Thirty-six of these fingers form a cage that carries coil wires through a stator's bore. Each lies under one tooth. Radii are from the tool axis, lengths from the root's end face.
- Stator: bore 110 mm, slot mouths 3.2 mm wide, every 10°. The finger must shield the mouth's edges from the wire.
- Wire runs in 2.4 mm gaps between fingers, centred on the slots.
- The root sits in a round-bottomed flute that reaches in to radius 45.9 mm. A 3 mm pin, 17 mm from the end, stands out to radius 50 mm. A ring, 103.97 mm inside and 28 mm long, is pressed onto the ribs between the flutes, 104 mm across, and keeps the roots in.
- Drawn fully out, the finger must pass the stator's far insulation, 413 mm from the root.
- Coils are hung over the tip, and a 20 kg stator slides over it. Axial pull 35 N each.
- Enamel must not be scratched.
- 1,440 a year.

Wire and laminations rub along the whole finger, so it is D2, hardened, ground on the flanks and mirror polished. At 1,440 a year a drawn section pays, and milling is left to the tip and the root.

The length is 425 mm, 12 mm past the insulation. The outer face lies at radius 54.9 mm, 0.1 mm under the bore. From it a lip rises along each flank to radius 56 mm, into the slot mouth. Each side of the mouth has (3.2 − 2.4) / 2 = 0.4 mm to spare. A lip of 0.33 mm covers the tooth's edge and leaves 0.07 mm. The wire crosses the lips' edges at radius 56 mm on its way into the slot, and sharp ones could scratch its enamel. So both edges of each lip are rounded to R0.15 over their whole length, which leaves 0.03 mm of flat between them. This is done after the flanks are ground, and the rounding is polished into the cone at the tip.

The inner side is round, to fit the flute and to spare the wire. The tip is an R2.5 dome on a 15° cone, about 17 mm long in all, which leads coils and stator on.

At the root the outside is cut back over 28 mm for the ring, with a ramp after it. A 3 mm cross hole takes the pin.

The part in CadQuery (millimetres):

```python
"""Blade."""

from math import cos, radians, sin, tan
import cadquery as cq


def polar(r, angle):
    return r * cos(radians(angle)), r * sin(radians(angle))


PRESS = 0.03
SLOTS = 36
STATOR_BORE = 110
SLOT_ANGLE = 360 / SLOTS
GUIDE_R = 64
BLADE_X, BLADE_L, BLADE_GAP, BLADE_NOSE_R, BLADE_LIP_R, BLADE_LIP = 3, 425, 2.4, 49, 56, 0.33
BLADE_TIP_AT, BLADE_TIP_R, BLADE_TIP_TAPER = 50.5, 2.5, 15  # a domed cone leads wire and stator onto each blade
BLADE_LIP_ROUND = 0.15  # the wire crosses the lips' edges on its way into the slot
HOLDER_R = 52
HOLDER_L = 28
DOWEL_X = 20


def beside_slot(r, offset):
    """The point r along the next slot's centre line, and offset from it toward the tooth."""
    u, v = polar(r, SLOT_ANGLE / 2)
    du, dv = polar(offset, SLOT_ANGLE / 2 - 90)
    return u + du, v + dv


def tooth_section(flank, inner, outer):
    """A section that is symmetric about x: a flank, closed at each end by an arc through a radius."""
    other = [(u, -v) for u, v in flank]
    section = cq.Workplane("XY").moveTo(*flank[0])
    for point in flank[1:]:
        section = section.lineTo(*point)
    section = section.threePointArc((outer, 0), other[-1])
    for point in other[-2::-1]:
        section = section.lineTo(*point)
    return section.threePointArc((inner, 0), flank[0]).close()


def blade_nose(gap):
    """Where a blade's round back meets its flank, and its least radius."""
    along, across = polar(BLADE_NOSE_R, SLOT_ANGLE / 2)
    return beside_slot(along, gap / 2), BLADE_NOSE_R - across + gap / 2


BLADE_TIP_FOOT = 7  # the cone's radius where it has left the blade's section
BLADE_TIP_L = BLADE_TIP_R + BLADE_TIP_FOOT / tan(radians(BLADE_TIP_TAPER)) - BLADE_TIP_R / sin(radians(BLADE_TIP_TAPER))


def blade_lead():
    """What is cut off all round the tip."""
    middle, end = [
        (u, BLADE_L - BLADE_TIP_R + v)
        for u, v in (polar(BLADE_TIP_R, angle) for angle in (45, BLADE_TIP_TAPER))
    ]
    return (
        cq.Workplane("XZ", origin=(BLADE_TIP_AT, 0, 0))
        .moveTo(0, BLADE_L)
        .threePointArc(middle, end)
        .lineTo(BLADE_TIP_FOOT, BLADE_L - BLADE_TIP_L)
        .lineTo(BLADE_TIP_FOOT, BLADE_L + 1)
        .lineTo(0, BLADE_L + 1)
        .close()
        .revolve(360, (0, 0), (0, 1))
    )


def blade_step():
    """What is cut off the root to let the blade ring over it."""
    root = beside_slot(HOLDER_R - PRESS, BLADE_GAP / 2)[0]
    return (
        cq.Workplane("ZX")
        .polyline([(-1, root), (HOLDER_L, root), (HOLDER_L + 10, root + 5), (-1, root + 5)])
        .close()
        .extrude(GUIDE_R, both=True)
    )


def make_blade():
    start, inner = blade_nose(BLADE_GAP)
    face, lip = STATOR_BORE / 2 - 0.1, BLADE_GAP / 2 + BLADE_LIP
    flank = [start, beside_slot(BLADE_LIP_R, BLADE_GAP / 2), beside_slot(BLADE_LIP_R, lip), beside_slot(face, lip)]
    lip_edges = cq.selectors.BoxSelector((face + 0.5, -GUIDE_R, 1), (GUIDE_R, GUIDE_R, BLADE_L))  # by their middles
    dowel_hole = (
        cq.Workplane("YZ", origin=(inner - 1, 0, DOWEL_X - BLADE_X))
        .circle(3 / 2)
        .extrude(HOLDER_R - (inner - 1))
    )
    return (
        tooth_section(flank, inner, face)
        .extrude(BLADE_L + 0.5)
        .edges(lip_edges)
        .fillet(BLADE_LIP_ROUND)
        .cut(blade_lead())
        .cut(blade_step())
        .cut(dowel_hole)
    )


result = make_blade()
```
